One phase of a 240 V, 225 A load center runs in this bar, left of a column of plug-in blades. Datum: the middle of its lowest blade, on the surface of an insulating deck.

- Blades: seven, 22 x 3 mm, on the centre line every 76.2 mm upward, tops 26.5 mm above the deck, up to 150 A each. Branch breakers stand 9.5 mm above the deck.
- 25.4 mm below each blade, another phase's blade stands in an insulating sleeve, 29 mm across and 11 mm high.
- Main breaker: 1/4-20 press-in stud, 38.1 mm left, 509.5 mm up. A wall stands 21.7 mm left of centre there.
- Deck pegs: 4.5 mm, 42 mm left, 21.4 mm below each blade.
- Neutral metal: 86 mm left; keep 19 mm of air.
- The deck is plastic and grows more with heat than metal.

Unplugging a three-pole breaker pulls with 150 N, shared among three phases. Keep cost and weight low. 10,000 a year.

The bar must carry 225 A and feed seven blades past another phase's sleeves. I use aluminium 6101-T6 at no more than 2.35 A/mm². At 32.2 x 3 mm it carries 225 / 96.6 = 2.33. Copper at 3.5 A/mm² would need 64 mm², yet weigh twice as much and cost more. The long edges lie 34 and 66.2 mm left of centre, so the outer one stops 19.8 mm from the neutral. The bar can shift 0.5 mm sideways on its pegs, and 0.7 mm at its top end if it lies askew, so 19.1 mm of air remains at worst. With both edges 0.5 mm further out it would be 18.6 mm, 0.4 mm too little.

Bar, fingers and blades are one stamping, so no joint between them can heat up. Each finger narrows to 9.9 mm beside the sleeve. There its edge turns up with the blade and adds 38 mm², so the neck keeps 67 mm², as much as the blade.

At the stud the bar widens to 41.2 mm; otherwise only 0.85 mm would remain beside the hole. The 5.5 mm peg holes leave play for heat.

A progressive die pierces, trims and bends it. The strip runs lengthwise, so the blades bend across the grain, at 7.5 mm inside radius. Tin plating keeps the contacts free of oxide.

CAD program (CadQuery, mm):

```python
"""Bus bar A. The brief's datum lies at x = 0, y = 175.5, z = 9; x runs right, y up, z out from the deck."""

import cadquery as cq

T = 1.5  # steel sheet of the box and its front, not of this bar
FRONT_T = T
FACE = -82
PITCH, ROWS, ROW_0 = 25.4, 21, 112  # 1 in plug-in breakers
ROW_Z = [ROW_0 + (k + 0.5) * PITCH for k in range(ROWS)]
POLE = 38.1
BAY = -FACE - FRONT_T - T
BRANCH_DEPTH = 60.3  # base to shoulder of a 1 in plug-in breaker
SEAT = BAY - BRANCH_DEPTH - 0.2  # the branch breakers stand at this height, and the dead front holds them down
SHEET_T, BAR_T, BAR_R, WALL = 1, 3, 7.5, 2.5
TONGUE = SHEET_T + BAR_T
DECK = TONGUE + 2 * WALL
BAR_TOP = DECK + BAR_T
MODULE_Z = ROW_Z[1::3]
BAR_IN, BAR_OUT, BAR_FROM, BAR_TO = 34, 66.2, 91, 697  # shifted or askew on its pegs, the bar keeps 19 mm of air to the neutral
PALM_IN, PALM_FROM = 25, 660  # the bar widens round its stud
STAB_W, STAB_TOP = 22, SEAT + 17
FINGER_EDGE, HAUNCH_X, RELIEF = 6.5, (12.5, 21.5), 2.5  # a finger keeps the blade's section: it is wide up to the other phase's sleeve, and beside the sleeve its edge turns up with the blade
STUD_Z = 685
STUD_HOLE = 6.5
STAKE_X = 42
STAKE_Y = 4
STAKE_HOLE = 5.5

FINGER_END = PITCH - BAR_T / 2 - BAR_R
FINGER = [(-BAR_IN, -FINGER_EDGE), (-HAUNCH_X[1], -FINGER_EDGE), (-HAUNCH_X[0], FINGER_EDGE), (STAB_W / 2, FINGER_EDGE), (STAB_W / 2, FINGER_END), (-BAR_IN, FINGER_END)]
UPTURN = 80  # beside the stab the bend ends at this angle, under the breakers

z = DECK + BAR_T / 2
bend_z = BAR_TOP + BAR_R
stab = (
    cq.Workplane("YZ", origin=(-STAB_W / 2, 0, 0))
    .moveTo(FINGER_EDGE, DECK)
    .lineTo(FINGER_END, DECK)
    .tangentArcPoint((PITCH + BAR_T / 2, bend_z), relative=False)
    .lineTo(PITCH + BAR_T / 2, STAB_TOP)
    .lineTo(PITCH - BAR_T / 2, STAB_TOP)
    .lineTo(PITCH - BAR_T / 2, bend_z)
    .tangentArcPoint((FINGER_END, BAR_TOP), relative=False)
    .lineTo(FINGER_EDGE, BAR_TOP)
    .close()
    .extrude(STAB_W)
)
upturn_w = BAR_IN - RELIEF - STAB_W / 2
upturn = (
    cq.Workplane("XZ", origin=(0, FINGER_END, 0))
    .center(-STAB_W / 2 - upturn_w / 2, z)
    .rect(upturn_w, BAR_T)
    .revolve(UPTURN, (0, bend_z - z), (1, bend_z - z))
)
finger = (
    cq.Workplane("XY", origin=(0, 0, DECK))
    .polyline(FINGER)
    .close()
    .extrude(BAR_T)
    .union(stab)
    .union(upturn)
)

bar = (
    cq.Workplane("XY", origin=(0, 0, BAR_TOP))
    .polyline([
        (-BAR_OUT, BAR_FROM),
        (-BAR_IN, BAR_FROM),
        (-BAR_IN, PALM_FROM),
        (-PALM_IN, PALM_FROM),
        (-PALM_IN, BAR_TO),
        (-BAR_OUT, BAR_TO),
    ])
    .close()
    .extrude(-BAR_T)
    .pushPoints([(-STAKE_X, y + STAKE_Y) for y in MODULE_Z])
    .hole(STAKE_HOLE)
    .pushPoints([(-POLE, STUD_Z)])
    .hole(STUD_HOLE)
)
for y in MODULE_Z:
    bar = bar.union(finger.translate((0, y, 0)))

result = bar
```
